This shaft carries one driven wheel of an indoor robot and brings it the gearmotor's torque. Distances run outward from the gearmotor's mounting face.

- Motor shaft: ends at 18 mm.
- Coupling: bore 10 mm from 19 to 31.5 mm, with an M4 set screw at 28 mm.
- Two 6001 bearings, bore 12 mm: 37 to 45 mm and 52 to 60 mm, with a sleeve between their inner rings. These are 17.1 mm across.
- Wheel hub: bore 12 mm, from 60 to 87 mm, slotted for a 4 x 4 x 16 mm key to DIN 6885. The tyre's middle is at 79 mm.
- A washer, 16 mm across with a 4.3 mm hole, closes the hub's end.
- Worst load: the robot's whole 275 N on one tyre, with 150 N sideways at the floor, 75 mm below the shaft. Peak torque: 5 N m.
- Wheel and bearings must not shift along the shaft.
- 2,000 a year, dry rooms.

All diameters share one line, so the shaft is turned from C45 bar. The keyway and a flat are milled.

A collar 15 mm across and 3 mm long ends at 37 mm. The first bearing's inner ring stops against it, and at 15 mm the collar stays clear of the outer ring. From there the shaft is 12.01 mm, a light press fit for the bearings. It ends at 86.5 mm, 0.5 mm inside the hub. An M4 screw in its end therefore clamps washer, hub, rings and sleeve against the collar.

The keyway is 2.5 mm deep, between 66 and 82 mm. At its inner end the load bends the shaft with 275 N × 13 mm + 150 N × 75 mm = 14.8 N m. The 9.5 mm core left there sees 176 MPa, about half of the yield of C45.

The motor end is 10 mm across, with a flat 1 mm deep for the set screw.

The model, in FreeCAD:

```python
"""Axle. It lies along z, which counts from midway between the robot's two driven wheels: the gearmotor's mounting face is at z = 116."""

import FreeCAD as App
import Part
from FreeCAD import Vector

AXLE_BEARINGS = (153, 168)
COUPLING_SCREWS = {"motor": (3, 126), "axle": (4, 144)}  # height of the flat above the shaft's axis, place along z
HUB_END = 203
KEY_Y = 190
KEY = (4, 16, 2.5)
AXLE_THREAD = (4, 9)
FLAT_L = 6
JOURNAL = 0.01


def block(xs, ys, zs):
    size = [b - a for a, b in (xs, ys, zs)]
    return Part.makeBox(*size, Vector(xs[0], ys[0], zs[0]))


def rod(diameter, start, way, length):
    return Part.makeCylinder(diameter / 2, length, start, way)


def tapped(place, size, depth):
    """Blind thread below the place, over a deeper tap drill."""
    core = size - PITCH[size]
    down = Vector(0, 0, -1)
    return rod(size, place, down, depth).fuse(rod(core, place, down, depth + 3))


def slot(x, z, length, width, depth):
    """Round-ended slot along z, its floor at x."""
    r = width / 2
    low, high = z - length / 2 + r, z + length / 2 - r
    a, b = Vector(x, r, low), Vector(x, r, high)
    c, d = Vector(x, -r, high), Vector(x, -r, low)
    wire = Part.Wire([
        Part.LineSegment(a, b).toShape(),
        Part.Arc(b, Vector(x, 0, high + r), c).toShape(),
        Part.LineSegment(c, d).toShape(),
        Part.Arc(d, Vector(x, 0, low - r), a).toShape(),
    ])
    return Part.Face(wire).extrude(Vector(depth, 0, 0))


def turned(profile):
    """Revolves (diameter, z) about Z."""
    points = [Vector(d / 2, 0, z) for d, z in profile]
    face = Part.Face(Part.makePolygon(points + points[:1]))
    return face.revolve(Vector(0, 0, 0), Vector(0, 0, 1), 360)


PITCH = {2: 0.4, 2.5: 0.45, 3: 0.5, 4: 0.7, 5: 0.8, 6: 1}  # ISO 261, coarse
AXLE_END = HUB_END - 0.5
AXLE_PROFILE = [(9, 136), (10, 136.5), (10, 150), (15, 150), (15, AXLE_BEARINGS[0]), (12 + JOURNAL, AXLE_BEARINGS[0]), (12 + JOURNAL, AXLE_END - 0.6), (10.8, AXLE_END)]

piece = turned([(0, AXLE_PROFILE[0][1]), *AXLE_PROFILE, (0, AXLE_END)])
piece = piece.cut(tapped(Vector(0, 0, AXLE_END), *AXLE_THREAD))
piece = piece.cut(slot(6 - KEY[2], KEY_Y, KEY[1], KEY[0], 4))
flat, y = COUPLING_SCREWS["axle"]
piece = piece.cut(block((flat, 6), (-5, 5), (y - FLAT_L / 2, y + FLAT_L / 2)))

result = piece.removeSplitter()
Part.show(result)
```
